Between a calf of 110 to 125 mm and the hard shell of an ankle brace lies this lining. The shell's inner wall is 72 mm high, has corners of 15 mm radius and follows, from its free end, 170 degrees of arc at 64 mm radius, a flat of 22 mm, and 20 degrees at 18 mm radius; screw and rivet heads lie sunk in the flat. The leg presses with up to 136 N on stairs and shifts a little at each of a million steps a year. Sweat soaks it, no edge of the shell may touch the skin, and 100 are needed yearly.

Comfort here is mostly a matter of edges. The pad is 88 mm high on a 72 mm wall, with 4 mm spare below and 12 mm above, and it runs 6 degrees past the shell at both ends. Its corners have a radius of 20 mm, so that none digs in. A radius of 30 mm is too much at the lower corner by the 18 mm curve: the centres of the pad's corner and the shell's then lie 16 mm apart, and 16 + 15 makes 31 mm against 30, so the shell's edge stands bare by about 1 mm and can touch the skin. With 20 mm the pad covers the shell there by about 2 mm at the least.

Foam 5 mm thick leaves a bore of 118 mm. A 110 mm calf is drawn in by the strap; a 125 mm calf needs about 4 mm from the foam and the rest from the shell's spring, which a fitting has to prove. The pad is cut flat from sheet, about 219 mm long, and warmed over a form of the cuff, so that it lies in the curve without wrinkles. Unbroken over the flat, it covers the sunk heads.

The part in build123d (millimetres):

```python
"""Cuff pad. It stands on z = 0, which lies 4 mm below the shell's lower edge."""

import math
from build123d import *

CALF_R = 70
SHELL_FLAT = 22
TONGUE_R = 26
HOOP_ROOT = 8
HOOP_END = 3.5
PAD_T = 5
PAD_H = 88
PAD_CORNER_R = 20  # small enough to cover the shell's own corners
PAD_TONGUE_ANGLE = 26
PAD_START = 94


def polar(radius, degrees):
    return Vector(radius, 0).rotate(Axis.Z, degrees)


def span(x0, x1, y0, y1, radius=0):
    """A rectangle between its limits."""
    with BuildSketch() as sketch:
        with Locations(((x0 + x1) / 2, (y0 + y1) / 2)):
            Rectangle(x1 - x0, y1 - y0)
        if radius:
            fillet(sketch.vertices(), radius)
    return sketch.sketch


TONGUE = Vector(SHELL_FLAT, TONGUE_R - CALF_R)
LEG, LEG_R = Vector(0, (HOOP_ROOT - HOOP_END) / 2), CALF_R - (HOOP_ROOT + HOOP_END) / 2
PAD_R, PAD_INSET = LEG_R - PAD_T / 2, HOOP_ROOT + PAD_T / 2
PAD_RUNS = [math.radians(270 - PAD_START) * PAD_R, SHELL_FLAT, math.radians(PAD_TONGUE_ANGLE) * (TONGUE_R - PAD_INSET)]
PAD_CORNER = Vector(3 - PAD_CORNER_R, PAD_H / 2 + 0.2 - PAD_CORNER_R)  # the centre of a corner, from the middle of the pad's end


def cuff_line(radius, inset, start, tongue):
    """Round the calf, along the flat, and into the tongue, the tight curve at the far end."""
    with BuildLine() as line:
        back = CenterArc((0, radius + inset - CALF_R), radius, start, 270 - start)
        Line(back @ 1, (SHELL_FLAT, inset - CALF_R))
        CenterArc(TONGUE, TONGUE_R - inset, 270, tongue)
    return line.wire()


def across(spot, outward):
    """The upright plane through a layer of the cuff: x outward, y up."""
    return Plane(spot, x_dir=polar(1, outward), z_dir=polar(1, outward - 90))


def pad_station(along):
    """The cut through the pad at a distance along its middle."""
    back, flat, _ = PAD_RUNS
    if along <= back:
        angle = PAD_START + math.degrees(along / PAD_R)
        return across(LEG + polar(PAD_R, angle), angle)
    if along <= back + flat:
        return across((along - back, PAD_INSET - CALF_R), 270)
    angle = 270 + math.degrees((along - back - flat) / (TONGUE_R - PAD_INSET))
    return across(TONGUE + polar(TONGUE_R - PAD_INSET, angle), angle)


def pad_corner(end, top):
    """What the round corner of the flat pad lacks, once it lies in the shell."""
    with BuildPart() as part:
        for turn in range(0, 71, 10):
            corner = PAD_CORNER + polar(PAD_CORNER_R, 90 - turn)
            low, high = sorted((top * corner.Y, top * PAD_H))
            with BuildSketch(pad_station(sum(PAD_RUNS) + corner.X if end > 0 else -corner.X)), Locations((0, PAD_H / 2)):
                add(span(-PAD_T, PAD_T, low, high))
        loft()
    return part.part


with BuildPart() as part:
    with BuildSketch():
        trace(cuff_line(PAD_R, PAD_INSET, PAD_START, PAD_TONGUE_ANGLE), PAD_T)
    extrude(amount=PAD_H, dir=(0, 0, 1))
    for end in (-1, 1):
        for top in (-1, 1):
            add(pad_corner(end, top), mode=Mode.SUBTRACT)

result = part.part
```
